Spectacle lenses must not be scratched by the steel wire that clamps them from behind, so each of its two ends gets a soft cover, 400,000 a year. The wire is 1.4 mm thick with a 0.2 mm chamfer, and it is straight for 7.0 mm from the tip; the centre of the tip's end face comes to rest 1.6 mm from the opposing pad, which the cover must just touch. The wire leans back 40° from the pad's face when shut and swings to upright as the clamp opens, gripping lenses 1 to 6 mm thick with up to 1.9 N per end; the cover must grip without slipping and stay on through daily use, skin grease and sweat.

Because the wire meets the lens at a different angle for every thickness, the end is a ball of 1.6 mm radius centred on the wire's tip. It touches the same way at any opening and just reaches the pad when shut.

Silicone is soft, grips glass and plastic, and isn't harmed by sweat. It is compression moulded. The bore is 1.2 mm for the 1.4 mm wire, so the cap holds by its own stretch without glue.

The sleeve is 7 mm deep and uses the whole straight length of the wire. That gives the most grip, and keeps bare steel away from the lens when the wire stands nearly upright on thick spectacles. Its wall is 1.0 mm all round. A 0.2 mm chamfer at the mouth helps it over the wire's tip.

CAD program (OpenSCAD, mm):

```openscad
// Jaw cap. The floor of its bore and the centre of its dome lie on z = 0. The dome grips alike at any opening.

$fn = 96;

WIRE_D = 1.4;
TIP_BEVEL = 0.2;
SOFT_TIGHT = 0.2;
CAP_D = 3.2;
CAP_DEPTH = 7;

eps = 0.01;

module body_profile() {
    square([CAP_D / 2, CAP_DEPTH]);
    intersection() {
        circle(d = CAP_D);
        translate([0, -CAP_D / 2]) square([CAP_D / 2, CAP_D]);
    }
}

// Bore with its bevelled mouth
module bore_profile() {
    r = (WIRE_D - SOFT_TIGHT) / 2;
    polygon([
        [-eps, 0],
        [r, 0],
        [r, CAP_DEPTH - TIP_BEVEL],
        [r + TIP_BEVEL + eps, CAP_DEPTH + eps],
        [-eps, CAP_DEPTH + eps]
    ]);
}

module cap() {
    rotate_extrude()
        difference() {
            body_profile();
            bore_profile();
        }
}

cap();
```
